A vacuum gripper hangs under a robot's tool flange, and this part joins the two. Datum: the tool face and its axis, z up.

- Flange above: a 31.5 mm centring bore 6 mm deep, four M6 threads 8.5 mm deep on a 50 mm circle, and a 6 mm dowel hole on the same circle, midway between two threads.
- Gripper below: a flat plate with four M6 screw places on an 87 mm circle, in line with the flange's threads. Those screws are driven from above.
- The flange's screws can only be driven from below, through a 63 mm hole in the gripper's middle.
- A valve unit on the gripper's plate starts 65 mm from the axis. Its hose fitting is 54 mm high and must stay below the tool face.
- Worst loads: 200 N m of bending and 100 N m of twist.
- It counts towards the payload.
- 1,500 a year.

The part is round about one axis and must be light, so it is turned from 6061-T6 bar as an upside-down cup.

It is 60 mm high, which keeps the hose fitting 6 mm under the tool face. The cup is bored to 63 mm: the heads of the flange's screws reach out to 50 + 10 = 60 mm, and head and driver pass up inside. With a 74 mm outside the wall is 5.5 mm, and 200 N m bends it with only 11 MPa.

The cup's floor is 13 mm thick, so an M6 x 20 screw enters the flange by 7 mm and doesn't bottom. A spigot 4 mm high and 0.04 mm under the bore centres the gripper, and a pressed dowel sets its angle.

The foot is 100 mm across and 8 mm thick. Its screw heads stand 1.5 mm clear of the body, and its rim stays clear of the valve unit.

CAD program (CadQuery, mm):

```python
"""Gripper stem."""

import math
import cadquery as cq


class Ring:
    def __init__(self, pcd, count, m, length):
        self.pcd, self.count, self.m, self.length = pcd, count, m, length


CLEAR = {2.5: 2.9, 3: 3.4, 4: 4.5, 5: 5.5, 6: 6.6, 8: 9, 10: 11, 12: 13.5, 16: 18}
PLAY = 0.04  # off a spigot that centres
GRIP = 0.02  # interference of a dowel or a bearing
LEAD_IN = 0.5
SPIGOT = 4
TOOL_RING = Ring(50, 4, 6, 20)
TOOL_PILOT = 31.5
TOOL_DOWEL = 6
STEM_H, STEM_D, STEM_FOOT_D, STEM_TOP, STEM_FOOT, STEM_BORE = 60, 74, 100, 13, 8, 63
STEM_RING = Ring(87, 4, 6, 25)


def circle(ring, start=None):
    """The places of a ring of screws; as a rule they straddle the X axis, where the dowel stands."""
    start = 180 / ring.count if start is None else start
    turns = [math.radians(start + 360 * k / ring.count) for k in range(ring.count)]
    return [(ring.pcd / 2 * math.cos(t), ring.pcd / 2 * math.sin(t)) for t in turns]


def chamfered(profile):
    """A profile of (diameter, z) or (diameter, z, chamfer) as plain (radius, z) corners."""
    corners, points = [cq.Vector(p[0] / 2, p[1]) for p in profile], []
    for k, (p, here) in enumerate(zip(profile, corners)):
        sides = (corners[k - 1], corners[(k + 1) % len(corners)])
        points += [here + (side - here).normalized() * p[2] for side in sides] if len(p) > 2 else [here]
    return [(p.x, p.y) for p in points]


def holes(points, d, start, end):
    """The drills that cut holes from one level to another."""
    return cq.Workplane("XY", origin=(0, 0, min(start, end))).pushPoints(points).circle(d / 2).extrude(abs(end - start))


def stem_profile():
    return [(STEM_BORE, -STEM_H, LEAD_IN), (STEM_FOOT_D, -STEM_H, LEAD_IN), (STEM_FOOT_D, STEM_FOOT - STEM_H, LEAD_IN), (STEM_D, STEM_FOOT - STEM_H), (STEM_D, 0, LEAD_IN),
            (TOOL_PILOT - PLAY, 0), (TOOL_PILOT - PLAY, SPIGOT, LEAD_IN), (20, SPIGOT), (20, -STEM_TOP), (STEM_BORE, -STEM_TOP)]


stem = (
    cq.Workplane("XZ")
    .polyline(chamfered(stem_profile()))
    .close()
    .revolve(360, (0, 0, 0), (0, 1, 0))
    .cut(holes(circle(TOOL_RING), CLEAR[TOOL_RING.m], 0, -STEM_TOP))
    .cut(holes([(TOOL_RING.pcd / 2, 0)], TOOL_DOWEL - GRIP, 0, -STEM_TOP))
    .cut(holes(circle(STEM_RING), CLEAR[STEM_RING.m], -STEM_H, STEM_FOOT - STEM_H))
)

result = stem
```
